- What it does: closes the hinged jaw of a tube clamp when a hand turns its knob, and lets it open again without coming loose.
- Heights are from the face that presses on the jaw, positive toward the knob.
- It presses on a spherical washer, bore 6.4 mm and 12 mm across. The washer and its seat are 4 mm high together and lie on the jaw.
- It turns in a fixed, self-locking M6 x 1 insert that reaches from -28 to -38 mm. The hole beyond is open to -47 mm.
- A plastic knob is moulded round it between +11 and +33 mm and must not slip at 3 N m.
- It backs out 13.6 mm to open. There a 0.7 mm clip for a 5 mm groove must meet the jaw's underside, with the clip's lower face at -19.5 mm on the screw.
- Pull at 3 N m: 2,500 N. Rain and vibration. 1,200 a year.

Stainless 303 turns freely and stands the rain, so the screw is turned from bar in one piece with its collar, then blackened.

The shank is 6 mm throughout. A collar 9.9 mm across and 2.5 mm thick covers the washer's 6.4 mm bore. The tip ends at -46 mm. Backed out 13.6 mm, it still has 4.4 mm of its length in the insert.

The clip's groove is 5 mm in diameter and 0.8 mm wide, which makes it about as weak as the M6 thread: 2,500 / 19.6 = 127 MPa. About half of the 3 N m passes through it as twist, which brings the combined stress to some 170 MPa, against a yield near 240.

The stem ends at +30.5 mm, inside the knob. It is knurled there so that the plastic grips it, and that grip is to be tested at 3 N m. Centre holes 1.8 mm deep in both ends support this slender part in the lathe.

The model, in CadQuery:

```python
"""Clamp screw. Here z = 0 lies 21 mm below the collar's underside, the face from which the brief's heights are measured."""

import math
import cadquery as cq

SCREW_D = 6
SCREW_TIP = -25
SCREW_TOP = 51.5
COLLAR_D, COLLAR_T = 9.9, 2.5  # the screw turns on a pair of hardened spherical washers, which lies on a flat seat in the jaw
SEAT_WASHER = dict(outer=12, bore=7.1, height=2.8, rim=5.5, ball_bore=6.4, ball=9, both=4)  # DIN 6319 C and D for M6
SEAT_Z = 17
CENTRE_DEPTH = 1.8  # the lathe's centre holes in the screw's ends
CLIP_Z, CLIP_T, CLIP_GROOVE = 1.5, 0.7, 5  # meets the open jaw, and so keeps the screw in its thread

COLLAR_Z = SEAT_Z + SEAT_WASHER["both"]

r, groove, centre = SCREW_D / 2, (CLIP_Z, CLIP_Z + CLIP_T + 0.1), CENTRE_DEPTH * math.tan(math.radians(30))

screw = (
    cq.Workplane("XZ")
    .polyline([
        (0, SCREW_TIP + CENTRE_DEPTH),
        (centre, SCREW_TIP),
        (r - 0.7, SCREW_TIP),
        (r, SCREW_TIP + 0.7),
        (r, groove[0]),
        (CLIP_GROOVE / 2, groove[0]),
        (CLIP_GROOVE / 2, groove[1]),
        (r, groove[1]),
        (r, SCREW_TOP - 0.5),
        (r - 0.5, SCREW_TOP),
        (centre, SCREW_TOP),
        (0, SCREW_TOP - CENTRE_DEPTH),
    ])
    .close()
    .revolve(360, (0, 0, 0), (0, 1, 0))
)
collar = cq.Workplane("XY", origin=(0, 0, COLLAR_Z)).circle(COLLAR_D / 2).extrude(COLLAR_T)

result = screw.union(collar)
```
